A finger knob turns the pinion of a sample lift, and it also has to load the lift's friction brake. Torque is up to 0.17 N m.

Measure outward from the brake's outer steel shim, Ø12. A 6 mm shaft passes through it and ends 10.5 out. The shaft has a flat 0.5 deep from 1.5 out to its end, and an M3 thread 7 deep in its end face. On the shim lies a wave spring, 9 bore and 12 outside, 4.3 high when free. It gives the needed 60 N at 2.0 high and must stay centred.

The fitter sets the spring's height once, from outside, and then fixes the knob against turning. Behind the shim is a bearing flange Ø18. Clean room, bare fingers.

Two jobs meet here, so the knob has two fixings. A countersunk M3 screw through the outer face into the shaft's end draws the knob in and sets the spring. An M4 set screw on the shaft's flat then carries the torque.

Turned from aluminium 6061-T6, it has a Ø34 x 7.5 mm grip: 0.17 N m at a 17 mm radius is 10 N at the fingertips. The hub is Ø18 like the flange behind it, and 8 mm long, which leaves room for the set screw 5 mm from the inner face.

A recess Ø12.2 x 1.5 mm centres the spring. With the spring at 2.0 mm the knob stands 0.5 mm off the shim. The 6 mm bore ends 0.5 mm beyond the shaft, so there is room to draw the knob in. Hub, recess and bore are cut in one chucking and run true together.

CAD program (CadQuery, mm):

```python
"""Lift knob. z = 0 is the hub's inner face, 0.5 mm outward of the shim; z rises outward."""

import cadquery as cq

KNOB_GAP = 0.5
CHAMFER = 0.5
LEAD_IN = 0.3
PINION_SHAFT = 6
SLEEVE_D = 18
LIFT_SPRING_SEAT = (12.2, 1.5)  # in the knob's hub
LIFT_KNOB_D, LIFT_KNOB_T, LIFT_HUB_L = 34, 7.5, 8
LIFT_STUB = 10
LIFT_KNOB_SCREW_Z = 5
CLEAR = {2: 2.4, 2.5: 2.9, 3: 3.4, 4: 4.5, 5: 5.5, 8: 9}
SUNK_HEAD = 2.24  # ISO 10642, times the thread
REAM_STOCK = 0.2
REAM_RUN_OUT = 0.6

knob = (
    cq.Workplane("XY")
    .workplane(offset=LIFT_HUB_L)
    .circle(LIFT_KNOB_D / 2)
    .extrude(LIFT_KNOB_T)
    .edges("%CIRCLE")
    .chamfer(CHAMFER)
    .faces("<Z")
    .workplane()
    .circle(SLEEVE_D / 2)
    .extrude(LIFT_HUB_L)
)
knob = knob.faces("<Z").workplane().hole(*LIFT_SPRING_SEAT)

# H7 hole with a lead-in
seat_z = LIFT_SPRING_SEAT[1]
knob = (
    knob.faces("<Z")
    .workplane()
    .hole(PINION_SHAFT, LIFT_STUB + KNOB_GAP)
    .edges(
        cq.selectors.BoxSelector(
            (-PINION_SHAFT / 2 - 1, -PINION_SHAFT / 2 - 1, seat_z - 0.5),
            (PINION_SHAFT / 2 + 1, PINION_SHAFT / 2 + 1, seat_z + 0.5),
            boundingbox=True,
        )
    )
    .chamfer(LEAD_IN)
)
# Blind seat; the pilot goes a little deeper.
knob = (
    knob.faces("<Z")
    .workplane()
    .hole(PINION_SHAFT - REAM_STOCK, LIFT_STUB + KNOB_GAP + REAM_RUN_OUT)
)

# its screw sets the friction
knob = knob.faces(">Z").workplane().cskHole(CLEAR[3], SUNK_HEAD * 3, 90, depth=LIFT_KNOB_T)
knob = knob.cut(
    cq.Workplane("YZ", origin=(-SLEEVE_D / 2, 0, LIFT_KNOB_SCREW_Z))
    .circle(4 / 2)
    .extrude(SLEEVE_D / 2)
)

result = knob
```
